A key lock in a cabinet door drives a push-pull cable through a drum on its tail. This part holds the lock, the cable's end and the drum's ball plunger in position to one another.

- Datum: lock axis at the part's door-side face; x towards the key, y towards the cable, z up
- Lock: M24 barrel, flats at z = ±10.5; nut 27 across flats behind the part
- Keep clear: drum, 43 in diameter, axis at y = −4, x = −18.2 to −24.6; its 18 mm nut and stud to x = −33.2
- Cable: arrives made up; M5 adjuster along y at x = −22.4, z = −9.7, with a nut on each side of the part; outer seat at y = 50
- Plunger: M6 × 14 with two 3 mm nuts, along x at y = 8.7, z = −12.7; front end at x = −24.9
- A door sheet up to 2 thick moves lock, drum and cable by its thickness towards +x
- Cable force: 176 N, either way
- Dry indoors; earthed through the lock
- 1,500 a year

Lock, cable and plunger need faces in three places, so one 2 mm S235 sheet is laser-cut and folded around the drum. At 1,500 a year this needs no press tool. Zinc plating protects it and keeps the earth path.

The front plate has a 24.2 × 21.2 mm cut-out, whose flats stop the bracket turning on the lock. The rear flange stands square to the cable. Its 176 N acts 21.4 mm from the plate's mid-thickness, and the bend is 37 mm high: 176 × 21.4 / (37 × 2² / 6) ≈ 153 MPa, against a yield of 235. A 1.5 mm sheet would see about 270.

The 5.3 mm cable slot opens downwards, so the made-up cable goes in sideways. Its upper end is 2 mm wider towards the door, to follow the cable when a door sheet is clamped in. A 9 mm lip stiffens the flange's top edge.

A 12 mm wing runs forward behind the drum. Its plain 6.2 mm hole lets the two nuts set the plunger's depth. With a 2 mm door sheet the plunger follows the drum 2 mm towards the door, and its rear end comes to x = −36.9. The wing therefore stands at x = −34 to −32, which gives the 3 mm rear nut 2.9 mm of thread; 1 mm further from the drum it would leave only 1.9 mm. A 3 mm relief frees the wing's bend from the flange.

The part in FreeCAD (millimetres):

```python
"""Lock bracket."""

import FreeCAD as App
import Part
from FreeCAD import Vector
from math import cos, radians, sin, sqrt

THIN = 2  # inside bend radius = thickness
THIN_BEND = 2 * THIN
CORNER = 5
RELIEF = 3
PLAY = 0.2
SHEATH_SLOT = 5.3
LOCK_AT, PLUG_OFF = Vector(90, -88, 21.5), 4
BRACKET_FRONT, BRACKET_BACK, BRACKET_H = -25, 50, 37
BACK_X, BACK_CORNER, HOOD_X, HOOD_H, HOOD_L = -37.5, 3.5, -33, 24.5, 9  # the lip's length
DOOR, WING_X, WING_W = 2, -34, 12  # the sheath's slot allows for the door's sheet; a wing carries the detent
BARREL_D, BARREL_FLATS, BARREL_L = 24, 21, 18
KEY_TURN = 90
DISC, DRUM_SPACER = (43, 1.2), (15, THIN)  # the drum is two spaced discs
DETENT_HOLE, DETENT_R = 2.8, 18
BALL = 3.5
BALL_OUT = 1
M6 = (6, 1)
LOCK_DROP = 9.7
X, Y, Z = Vector(1, 0, 0), Vector(0, 1, 0), Vector(0, 0, 1)


def reach(steps, count=None):
    """Thickness of the drum's first layers, or of all of them."""
    return sum(length for _, length in steps[:count])


def swung(point, angle):
    """A point (y, z) turned about the x axis."""
    c, s = cos(radians(angle)), sin(radians(angle))
    return point[0] * c - point[1] * s, point[0] * s + point[1] * c


DRUM = [DISC, DRUM_SPACER, DISC, DRUM_SPACER]
PLUG_AT = LOCK_AT - Y * PLUG_OFF
DRUM_AT = PLUG_AT - X * (BARREL_L + PLAY + reach(DRUM))
GROOVE_AT = DRUM_AT + X * (reach(DRUM, 3) / 2)
BALL_DIP = (BALL - sqrt(BALL**2 - DETENT_HOLE**2)) / 2
PLUNGER_AT = DRUM_AT + Vector(BALL_DIP - BALL_OUT, *swung((0, -DETENT_R), KEY_TURN / 2))
WING_AT = Vector(LOCK_AT.x + WING_X, PLUNGER_AT.y, PLUNGER_AT.z)
LOCK_STOP_AT = GROOVE_AT + Vector(0, PLUG_OFF + BRACKET_BACK, -LOCK_DROP)


def bend(corner, run, leg_a, leg_b, t):
    """A square bend: its sharp outside corner starts at corner and follows run; the legs point away from it."""
    centre = corner + (leg_a + leg_b) * (2 * t)
    middle = (leg_a + leg_b) * (1 / sqrt(2))
    a1, m1, b1 = [centre - d * (2 * t) for d in (leg_a, middle, leg_b)]
    a2, m2, b2 = [centre - d * t for d in (leg_a, middle, leg_b)]
    quarter = Part.Wire([
        Part.Arc(a1, m1, b1).toShape(),
        Part.makeLine(b1, b2),
        Part.Arc(b2, m2, a2).toShape(),
        Part.makeLine(a2, a1),
    ])
    return Part.Face(quarter).extrude(run)


def between(x0, x1, y0, y1, z0, z1):
    """A box by its six sides."""
    return Part.makeBox(x1 - x0, y1 - y0, z1 - z0, Vector(x0, y0, z0))


def barrel_section(play):
    """The cylinder's thread with its two flats, long enough to cut the sheet."""
    thread = Part.makeCylinder((BARREL_D + play) / 2, 3 * THIN, Vector(-2 * THIN, 0, 0), X)
    flats = (BARREL_FLATS + play) / 2
    return thread.common(between(-3 * THIN, 3 * THIN, -BARREL_D, BARREL_D, -flats, flats))


top, neck = BRACKET_H / 2, HOOD_H - THIN_BEND
stop, wing = LOCK_STOP_AT - LOCK_AT, WING_AT - LOCK_AT

side = between(-THIN, 0, BRACKET_FRONT, BRACKET_BACK - THIN_BEND, -top, top)
side = side.cut(barrel_section(PLAY))

relief_x, relief_z = WING_X + THIN_BEND, WING_W + RELIEF - top
outline = [
    (-THIN_BEND, -top), (-THIN_BEND, neck), (HOOD_X, neck), (HOOD_X, top), (BACK_X, top - BACK_CORNER),
    (BACK_X, relief_z), (relief_x, relief_z), (relief_x, -top), (-THIN_BEND, -top),
]
back = Part.Face(Part.makePolygon([Vector(x, BRACKET_BACK, z) for x, z in outline])).extrude(Y * -THIN)

# the sheath's slot, open at the bottom and widened by the door's sheet
r = SHEATH_SLOT / 2
slot_y = BRACKET_BACK + 1
p1 = Vector(stop.x - r, slot_y, -top - 1)
p2 = Vector(stop.x - r, slot_y, stop.z)
p3 = Vector(stop.x, slot_y, stop.z + r)
p4 = Vector(stop.x + DOOR, slot_y, stop.z + r)
p5 = Vector(stop.x + r, slot_y, stop.z - sqrt(r**2 - (r - DOOR)**2))
p6 = Vector(stop.x + r, slot_y, -top - 1)
slot = Part.Wire([
    Part.makeLine(p1, p2),
    Part.Arc(p2, Vector(stop.x - r / sqrt(2), slot_y, stop.z + r / sqrt(2)), p3).toShape(),
    Part.makeLine(p3, p4),
    Part.Arc(p4, Vector(stop.x + DOOR + r, slot_y, stop.z), p5).toShape(),
    Part.makeLine(p5, p6),
    Part.makeLine(p6, p1),
])
back = back.cut(Part.Face(slot).extrude(Y * -(THIN + 2)))

hood = between(HOOD_X, 0, BRACKET_BACK - HOOD_L, BRACKET_BACK - THIN_BEND, HOOD_H - THIN, HOOD_H)

arm_front = wing.y - WING_W / 2
arm = between(WING_X, WING_X + THIN, arm_front, BRACKET_BACK - THIN_BEND, -top, WING_W - top)
arm = arm.makeFillet(CORNER, [
    e for e in arm.Edges if e.BoundBox.YMax < arm_front + 0.01 and e.BoundBox.XLength > THIN / 2
])
arm = arm.cut(Part.makeCylinder((M6[0] + PLAY) / 2, THIN + 2, Vector(WING_X - 1, wing.y, wing.z), X))

result = side.multiFuse([
    back,
    hood,
    arm,
    bend(Vector(0, BRACKET_BACK, -top), Z * BRACKET_H, -X, -Y, THIN),
    bend(Vector(0, BRACKET_BACK, HOOD_H), X * HOOD_X, -Y, -Z, THIN),
    bend(Vector(WING_X, BRACKET_BACK, -top), Z * WING_W, X, -Y, THIN),
]).removeSplitter()
Part.show(result)
```
